A 10 kg battery sits in a well in a mobile robot's chassis plate. Please design what keeps it down when the robot crosses a threshold; allow for 200 N upward.

Measured from the plate's top and the battery's centre, the battery is 164 mm wide and its lid lies 80 mm up. A strip of self-adhesive foam, 150 x 24 mm and 6 mm thick, goes between lid and holder and should be squeezed to 4 mm. The plate offers two M5 threads on the cross centreline, 102 mm to each side. Plugs stand on the lid from 60 mm toward one end, so stay clear of them. The battery must come out upward after the holder is undone. Dry, indoors, 200 a year.

Two threads and a lid between them suggest a hoop. The underside of its top lies 84 mm above the plate, the lid's 80 plus 4 of squeezed foam, so screwing the feet down sets the squeeze by itself. Inside it is 168 mm wide, 2 mm clear of the battery on each side.

The strap is 40 mm wide, which covers the 24 mm foam and stays well short of the plugs. It is laser-cut from 2 mm S235 and folded four times, all with 2 mm inside radii.

Taken as a simple beam loaded over the foam's 150 mm, the top sees 200 N x (168 / 4 - 150 / 8) = 4,650 Nmm. On 40 x 2 mm that is 174 MPa, below the 235 at which S235 yields. The feet have 5.5 mm holes, and two screws free the battery. The strap is powder-coated.

The part in build123d (millimetres):

```python
"""Battery strap."""

from collections import namedtuple
from math import acos, sin, tan
from build123d import *

BASE_H = 352
CLEARANCE = 50
PLATE_Z = 155
PLATE_T = 8
PLATE_TOP = PLATE_Z + PLATE_T
STEEL_T, PANEL_T = 3, 2
TUB_FLOOR = CLEARANCE + STEEL_T
PAD_GAP = 4
BRIDGE_H = 100
BAR = 40
FLOOR_Z = BASE_H + BAR
FLOOR_T = 5
FLOOR_TOP = FLOOR_Z + FLOOR_T
X = (1, 0, 0)
Z = (0, 0, 1)
DOWN = (0, 0, -1)
CUT = Mode.SUBTRACT
PITCH = {3: 0.5, 4: 0.7, 5: 0.8, 6: 1, 8: 1.25, 10: 1, 12: 1.5, 22: 1}  # fine threads from M10
Holes = namedtuple("Holes", "at way d depth kind head fine", defaults=("through", None, None))


def pitch(holes):
    return holes.fine or PITCH[holes.d]


def corners(points):
    """Each corner (u, v), (u, v, radius) or (u, v, -chamfer) of a closed outline as entry, middle of its arc, exit."""
    found = []
    for before, p, after in zip([points[-1], *points], points, [*points[1:], points[0]]):
        here, size = Vector(*p[:2]), p[2] if len(p) > 2 else 0
        a, b = (Vector(*before[:2]) - here).normalized(), (Vector(*after[:2]) - here).normalized()
        half = acos(max(-1, min(1, a.dot(b)))) / 2
        back = size / tan(half) if size > 0 else -size
        middle = here + (a + b).normalized() * (size / sin(half) - size) if size > 0 else None
        found.append((here + a * back, middle, here + b * back))
    return found


def outline(points, plane=Plane.XY):
    """A closed sketch through the corners."""
    found, edges = corners(points), []
    for (entry, middle, leave), following in zip(found, [*found[1:], found[0]]):
        if (leave - entry).length > 1e-6:
            edges.append(Edge.make_line(entry, leave) if middle is None else Edge.make_three_point_arc(entry, middle, leave))
        if (following[0] - leave).length > 1e-6:
            edges.append(Edge.make_line(leave, following[0]))
    return plane * Face(Wire(edges))


def half_section(points):
    """The sketch of a turned piece, from (radius, z) corners."""
    return outline(points, Plane.XZ)


def beside(path, t):
    """The path that runs t to the left of an open path, with concentric bends."""
    ways = [(Vector(*b[:2]) - Vector(*a[:2])).normalized() for a, b in zip(path, path[1:])]
    other = []
    for p, a, b in zip(path, [ways[0], *ways], [*ways, ways[-1]]):
        q = Vector(*p[:2]) + Vector(-a.Y - b.Y, a.X + b.X) * (t / (1 + a.dot(b)))
        other.append((q.X, q.Y, p[2] - t if a.cross(b).Z > 0 else p[2] + t) if len(p) > 2 else (q.X, q.Y))
    return other


def bent_section(path, t):
    """The side view of a bent sheet, in y and z."""
    return outline([*path, *reversed(beside(path, t))], Plane.YZ)


def drill(*patterns):
    """Cuts hole patterns; a blind thread has its core hole two pitches deeper."""
    for h in patterns:
        r = h.d / 2
        side = [(r, 0)]
        if h.head:
            wide = h.head[0] / 2
            side = [(wide, 0), (wide, h.head[1]), (r, h.head[1])] if len(h.head) > 1 else [(wide, 0), (r, wide - r)]
        side.append((r, h.depth))
        if h.kind == "tapped blind":
            core = r - pitch(h) / 2
            side += [(core, h.depth), (core, h.depth + 2 * pitch(h))]
        cutter = Solid.revolve(half_section([(0, 0), *side, (0, side[-1][1])]), 360, Axis.Z)
        with Locations(*[Plane(p, z_dir=h.way) for p in h.at]):
            add(cutter, mode=CUT)


Box3 = namedtuple("Box3", "at size sockets")


def on_top(at, size, **sockets):
    return Box3(at, size, {name: (kind, (x, y, size[2]), Z) for name, (kind, x, y) in sockets.items()})


UNITS = {
    "Battery": on_top((-200, 0, TUB_FLOOR), (280, 164, 190), out=("XT60", 115, 0), cabinet=("XT90", 75, 22), charge=("XT30", 115, 45), switch=("Micro-Fit 2x2", 115, -35)),
    "Motor controller": on_top((210, 0, TUB_FLOOR), (140, 140, 30), supply=("ferrule", 10, -50), left=("ferrule", -45, -52), right=("ferrule", -45, 52),
                               left_encoder=("Micro-Fit 2x2", -45, -22), right_encoder=("Micro-Fit 2x2", -45, 22), usb=("USB-A", 10, 55), enable=("Micro-Fit 2x2", -15, -20)),
    "Contactor": on_top((190, -145, PLATE_TOP), (70, 56, 58), line=("ferrule", -20, 14), load=("ferrule", 20, 14), coil=("Micro-Fit 2x2", -20, -14)),
    "Safety controller": on_top((-70, -150, PLATE_TOP), (120, 90, 60), front=("Micro-Fit 2x3", -45, -25), rear=("Micro-Fit 2x3", -45, 28), supply=("Micro-Fit 2x2", 45, 30),
                                coil_1=("Micro-Fit 2x2", 45, -32), coil_2=("Micro-Fit 2x2", 45, -9), enable=("Micro-Fit 2x2", 20, -8), arm=("Micro-Fit 2x4", 18, -30),
                                left=("Micro-Fit 2x3", -8, 0), right=("Micro-Fit 2x3", 14, 28), net=("RJ45", -18, 28)),
    "Computer": on_top((-64, 156, PLATE_TOP), (128, 96, 52), camera=("USB-A", -50, -20), supply=("Micro-Fit 2x2", 49, -34), lights=("Micro-Fit 2x2", 27, -34),
                       motors=("USB-A", 47, -12), net=("RJ45", 47, 10), sonar=("USB-A", 47, 34)),
    "Router": on_top((130, 155, PLATE_TOP), (100, 80, 28), computer=("RJ45", -20, 5), supply=("Micro-Fit 2x2", -38, -28), safety=("RJ45", 8, -26), arm=("RJ45", 34, 5)),
    "Breaker": on_top((225, -140, FLOOR_TOP), (36, 80, 70), line=("ferrule", 0, 26), load=("ferrule", 0, -26)),
    "Inverter": on_top((290, -10, FLOOR_TOP), (72, 190, 150), supply=("ferrule", 0, -75), mains=("C13", 0, 60)),
    "Vacuum pump": on_top((275, 140, FLOOR_TOP), (100, 60, 80), supply=("Micro-Fit 2x2", -38, 12), port=("port", -19, -15)),
    "Arm controller": Box3((-80, 0, FLOOR_TOP), (475, 268, 423), {
        "mains": ("C13", (237.5, 85, 300), X), "arm": ("M17 4", (237.5, 0, 290), X), "net": ("RJ45", (237.5, 45, 200), X),
        "safety": ("Micro-Fit 2x4", (237.5, -45, 200), X), "pump": ("Micro-Fit 2x2", (237.5, 95, 160), X), "stop": ("Micro-Fit 2x3", (237.5, 97, 110), X),
        "pendant": ("M12 8", (237.5, -80, 290), X)}),
}
STRAP_HOLES = Holes([(0, y, PANEL_T) for y in (-102, 102)], DOWN, 5.5, PANEL_T)
STRAP_Y, BATTERY_TOP = UNITS["Battery"].size[1] / 2 + 2, TUB_FLOOR + UNITS["Battery"].size[2]
BATTERY_STRAP, CABLE_BRIDGE = ([(-112, 0), (-STRAP_Y, 0, 4), (-STRAP_Y, z, 2), (STRAP_Y, z, 2), (STRAP_Y, 0, 4), (112, 0)] for z in (BATTERY_TOP + PAD_GAP - PLATE_TOP, BRIDGE_H))
path = BATTERY_STRAP
width = 40

with BuildPart() as strap:
    extrude(bent_section(path, PANEL_T), width / 2, both=True)
    drill(STRAP_HOLES)

result = strap.part
```
